Each thigh of a small construction-kit robot is a front and a rear piece of this kind, hung from an M4 hip screw and carrying an M4 knee screw 50 mm below it. A third M4 screw, for an armour plate, passes through between them and must be adjustable from 20 to 23 mm below the hip screw. At worst the piece sees 84 N mm in its own plane; it should also serve in other builds on a 10 mm grid of 4.2 mm holes, is handled with damp hands, and is needed 120,000 times a year.

Hip and knee are five pitches apart, so a flat strip with six holes at 10 mm meets both and stays a general kit piece. The armour screw gets its travel from the third hole, drawn out by 3 mm towards the knee. That leaves 2.8 mm of steel before the fourth hole.

The strip is 9.5 mm wide and 59.5 mm long, with round ends about the end holes. In its plane, the section at a hole has a modulus of 0.75 × (9.5³ − 4.2³) / (6 × 9.5) = 10.3 mm³. The 84 N mm therefore gives 8 MPa. The slot is no wider than a hole, so it weakens nothing further.

Mild steel DC01, 0.75 mm thick, can be bent back by hand after a fall. The strip is pierced and blanked, tumbled to take off the burr, and nickel plated.

The model, in CadQuery:

```python
"""Thigh strip."""

import cadquery as cq

PITCH = 10
HOLE = 4.2
T = 0.75  # every sheet piece, gauge
STRIP_W = 9.5
THIGH_HOLES = 6
THIGH_SLOT = 3  # the third hole is this much longer, for setting the thigh plate


def row(count, pitch=PITCH, first=0):
    return [first + k * pitch for k in range(count)]


THIGH_SLOT_X = 2 * PITCH + THIGH_SLOT / 2
holes = row(THIGH_HOLES)
round_holes = holes[:2] + holes[3:]

result = (
    cq.Workplane("XY")
    .pushPoints([((holes[0] + holes[-1]) / 2, 0)])
    .slot2D(holes[-1] - holes[0] + STRIP_W, STRIP_W)
    .extrude(T)
    .pushPoints([(x, 0) for x in round_holes])
    .circle(HOLE / 2)
    .cutThruAll()
    .pushPoints([(THIGH_SLOT_X, 0)])
    .slot2D(THIGH_SLOT + HOLE, HOLE)
    .cutThruAll()
)
```
